On each side of a duct crawler a roller chain, 05B-1 with 8 mm pitch, 5 mm rollers and 3 mm between its inner plates, links two wheel hubs 120 mm apart at equal speed. The chain has 40 pitches. This part carries it on the hub: a steel hexagon, 11.9 mm across flats, that ends at a collar. Measured outward from the collar's face, the chain's middle lies at 1.4 mm and the boss of the hollow wheel begins at 26.9 mm. The peak torque is 1.2 N m in both directions, at 55 rpm, in dust with little oil. It must come off for service; 600 are needed each year.

Forty pitches less twice 120 mm of straight run leave ten for the two half wraps, so each sprocket has 10 teeth. Its pitch circle is 25.9 mm, and 1.2 N m pulls the chain with 93 N.

C45 steel stands the wear of few teeth and dry dust. The blank is turned, the teeth are milled and the hexagon is broached. The teeth are 2.8 mm wide between plates 3 mm apart, and tapered by 0.6 mm on both sides so that the links find their way on.

A 12 mm hexagon takes the torque through its flats and slides off for service. About 3.5 mm of steel stays between its corners and the tooth gaps. A 17 mm hub brings the length to 8.6 mm and has room for an M3 set screw on one flat. The screw carries no torque; it only keeps the sprocket against the collar.

The model, in CadQuery:

```python
"""Sprocket."""

import math
import cadquery as cq

LEAD = 0.4  # lead-in chamfer of the hexagon, at the collar's end
CHAIN_PITCH = 8
ROLLER_D = 5
TEETH, TOOTH_W, TOOTH_TAPER, SPROCKET_D, TOOTH_TAPER_D = 10, 2.8, 0.6, 28, 23
PITCH_R = CHAIN_PITCH / 2 / math.sin(math.pi / TEETH)
SPROCKET_HEX, SPROCKET_HUB_D, SPROCKET_L = 12, 17, 8.6  # the hub's hexagon carries the torque
SET_SCREW_Z = 6
SET_SCREW_ANGLE = 240
SET_SCREW_D = 3


def section(*points):
    """Half section of a turned shape, from (diameter, z) corners."""
    return cq.Workplane("XZ").polyline([(d / 2, z) for d, z in points]).close()


def polar(r, angle):
    return r * math.cos(math.radians(angle)), r * math.sin(math.radians(angle))


def radial(angle, r, z):
    """A place on a round face about z, looking outward."""
    return cq.Plane(origin=(*polar(r, angle), z), xDir=(0, 0, 1), normal=(*polar(1, angle), 0))


def tooth_gap():
    """One flank of the ISO 606 gap on +x: the seat's floor, where seat meets flank, the flank's middle, and the tip."""
    seat_r, flank_r = 0.51 * ROLLER_D, 0.12 * ROLLER_D * (TEETH + 2)
    half = 70 - 45 / TEETH
    meet = cq.Vector(PITCH_R, 0) + cq.Vector(*polar(seat_r, 180 - half))
    centre = cq.Vector(PITCH_R, 0) + cq.Vector(*polar(seat_r + flank_r, 180 - half))
    middle = centre + cq.Vector(*polar(flank_r, 12.5 - half))
    tip = centre + cq.Vector(*polar(flank_r, 25 - half))
    return (PITCH_R - seat_r, 0), (meet.x, meet.y), (middle.x, middle.y), (tip.x, tip.y)


mouth = SPROCKET_HEX + 2 * LEAD
floor, meet, middle, tip = tooth_gap()
gap = (
    cq.Workplane("XY")
    .moveTo(meet[0], -meet[1])
    .threePointArc(floor, meet)
    .threePointArc(middle, tip)
    .lineTo(tip[0], -tip[1])
    .threePointArc((middle[0], -middle[1]), (meet[0], -meet[1]))
    .close()
    .extrude(TOOTH_W)
)

sprocket = section(
    (mouth, 0), (TOOTH_TAPER_D, 0), (SPROCKET_D, TOOTH_TAPER), (SPROCKET_D, TOOTH_W - TOOTH_TAPER), (TOOTH_TAPER_D, TOOTH_W),
    (SPROCKET_HUB_D, TOOTH_W), (SPROCKET_HUB_D, SPROCKET_L), (0, SPROCKET_L), (0, mouth / 2),
).revolve(360, (0, 0), (0, 1))
for i in range(TEETH):
    sprocket = sprocket.cut(gap.rotate((0, 0, 0), (0, 0, 1), i * 360 / TEETH))

hex_corner_r = SPROCKET_HEX / 2 / math.cos(math.pi / 6)
hexagon = (
    cq.Workplane("XY")
    .polyline([polar(hex_corner_r, 30 + 60 * i) for i in range(6)])
    .close()
    .extrude(SPROCKET_L)
)
set_screw = (
    cq.Workplane(radial(SET_SCREW_ANGLE, 0, SET_SCREW_Z))
    .circle(SET_SCREW_D / 2)  # M3
    .extrude(SPROCKET_HUB_D / 2)
)

result = sprocket.cut(hexagon).cut(set_screw)
```
